In a toy's gearbox one piece has to turn the drive through a right angle and pass it on, slowing it 4.5 times at its input. Depths count from the fixed thrust face at one end of its pin.

- Pin: 2 mm steel, fixed. A second stop stands at 7.3 mm.
- Input: a motor pinion of 8 teeth, module 0.5, 20°, shift +0.4. Its axis crosses the pin's line at a depth of 4.5 mm, and its teeth lie 7.6 to 11.6 mm from the pin's axis.
- Output: a spur wheel of 41 teeth, module 0.5, shift −0.4, 12.5 mm away, at depths of 4.6 to 6.6 mm. It must turn 41/9 times slower.
- A fixed post stands 10.3 mm from the pin's axis.
- Input about 0.4 mN m at 6,700 rpm, and up to 2.3 mN m when the motor stalls; greased, indoors.
- Yearly need: 200,000.

Two ratios settle the teeth: 8 × 4.5 = 36 face teeth at the input and a 9-tooth pinion at the output. One acetal moulding carries both, so no joint has to pass torque. At motor stall the small pinion sees 2.3 × 4.5/2.25 = 4.6 N, light work for acetal.

The face teeth stand on a disc 20 mm across and 1.2 thick, which clears the post by 0.3 mm. They are 1.2 mm wide, from 8.7 to 9.9 mm radius, inside the motor pinion's length.

The input pushes the gear toward the thrust face. A 5 mm hub takes this push, with only 0.08 mm of play there, so the mesh stays deep; the remaining 0.3 mm is at the other end. The output pinion is 5.3 mm long and overlaps its wheel on both sides.

The bore is 2.1 mm with a lead-in. The gate sits on the disc's plain back, which touches nothing.

CAD program (CadQuery, mm):

```python
"""First gear, drawn about z. The thrust face lies at z = 16.8, and depths count from it toward -z.
CASE_LEVELS and the names that end in _Y hold heights with the sign changed: -z."""

import math
import cadquery as cq

MODULE, PRESSURE_ANGLE, SHIFT, BACKLASH = 0.5, 20, 0.4, 0.1
MOTOR_TEETH = 8
FIRST_CROWN_TEETH = 36
PINION_TEETH = 9
CAM_PINION_TEETH = 10
GEAR_BORE_D = 2.1
CASE_WALL = 1.4
CASE_LEVELS = (-9.3, -18.2, -21.3)
SECOND_WHEEL_Y = (-10.2, -12.2)
MOTOR_Y = -12.3


def toward(start, distance, angle):
    return start[0] + distance * math.cos(math.radians(angle)), start[1] + distance * math.sin(math.radians(angle))


def pitch_r(teeth, module=MODULE):
    return module * teeth / 2


def tooth_angle(teeth, shift, r, module):
    """Half the angle that an involute tooth spans at the radius r, in radians."""
    pressure = math.radians(PRESSURE_ANGLE)
    roll = math.acos(min(pitch_r(teeth, module) * math.cos(pressure) / r, 1))
    play = BACKLASH * (0.4 if shift > 0 else 1.2) / module
    return (math.pi / 2 + 2 * shift * math.tan(pressure) - play) / teeth + math.tan(pressure) - pressure - math.tan(roll) + roll


def teeth_ring(teeth, shift, start, end, phase=0, module=MODULE):
    """A spur gear between two heights, with a tooth on the angle phase."""
    tip = pitch_r(teeth, module) + module * (shift + (0.9 if teeth > CAM_PINION_TEETH else teeth / 12))
    root = pitch_r(teeth, module) + module * (shift - 1.25)
    base = max(pitch_r(teeth, module) * math.cos(math.radians(PRESSURE_ANGLE)), root)
    radii = [root, (base + tip) / 2 if base - root < 0.15 else base + 0.2, tip]

    def flank(way, n):
        return [toward((0, 0), r, phase + n * 360 / teeth + way * math.degrees(tooth_angle(teeth, shift, r, module))) for r in radii]

    ring = cq.Workplane("XY", origin=(0, 0, start)).moveTo(*flank(-1, 0)[0])
    for k in range(teeth):
        rising, falling = flank(-1, k), flank(1, k)[::-1]
        if k:
            ring = ring.lineTo(*rising[0])
        ring = ring.threePointArc(*rising[1:]).lineTo(*falling[0]).threePointArc(*falling[1:])
    return ring.close().extrude(end - start)


def crown_levels(pinion, shift, module=MODULE):
    """How far the tips and roots of a crown wheel lie from its pinion's axis."""
    return pitch_r(pinion, module) + module * (shift - 0.8), pitch_r(pinion, module) + module * (shift + 1.2)


def crown_tooth(teeth, pinion, shift, axis_z, width, module=MODULE):
    """One face tooth, on +x, for a pinion whose axis crosses at the height axis_z. Its pressure angle rises outward."""
    def rack(r):
        rolling = r * pinion / teeth
        slope = math.tan(math.acos(pitch_r(teeth, module) * math.cos(math.radians(PRESSURE_ANGLE)) / r))
        half = rolling * (math.pi / pinion - tooth_angle(pinion, shift, rolling, module)) - BACKLASH * 1.4 * module
        tip, root = crown_levels(pinion, shift, module)

        def at(level, way):
            return cq.Vector(r, way * min(half + (level - rolling) * slope, r * math.pi / teeth - 0.24 * module), axis_z + level)

        return cq.Wire.makePolygon([at(tip, -1), at(tip, 1), at(root + 0.05, 1), at(root + 0.05, -1)], close=True)
    return cq.Solid.makeLoft([rack(pitch_r(teeth, module) + w) for w in width], True)


MOTOR_SHIFT = 0.4
CASE_FLOOR = -CASE_LEVELS[1] - CASE_WALL
FIRST_DISC = -MOTOR_Y + crown_levels(MOTOR_TEETH, MOTOR_SHIFT)[1]
FIRST_BACK = FIRST_DISC + 1.2
THRUST_PLAY = 0.08


def tube(d, start, end):
    """A round body on the z axis, d across."""
    return cq.Workplane("XY", origin=(0, 0, start)).circle(d / 2).extrude(end - start)


tooth = crown_tooth(FIRST_CROWN_TEETH, MOTOR_TEETH, MOTOR_SHIFT, -MOTOR_Y, (-0.3, 0.9))
crown = cq.Workplane("XY").polarArray(0, 0, 360, FIRST_CROWN_TEETH).eachpoint(lambda loc: tooth.moved(loc))

gear = (
    tube(2 * pitch_r(FIRST_CROWN_TEETH) + 2, FIRST_DISC, FIRST_BACK)
    .union(tube(5, FIRST_DISC + 1, CASE_FLOOR - THRUST_PLAY))
    .union(teeth_ring(PINION_TEETH, SHIFT, -SECOND_WHEEL_Y[0] - 0.4, FIRST_DISC + 0.1))
    .union(crown)
)

# A straight bore, with a lead-in where it opens at the thrust face
gear = gear.faces(">Z").workplane(origin=(0, 0, 0)).hole(GEAR_BORE_D)
gear = gear.faces(">Z").edges(cq.selectors.RadiusNthSelector(0)).chamfer(0.3)

result = gear
```
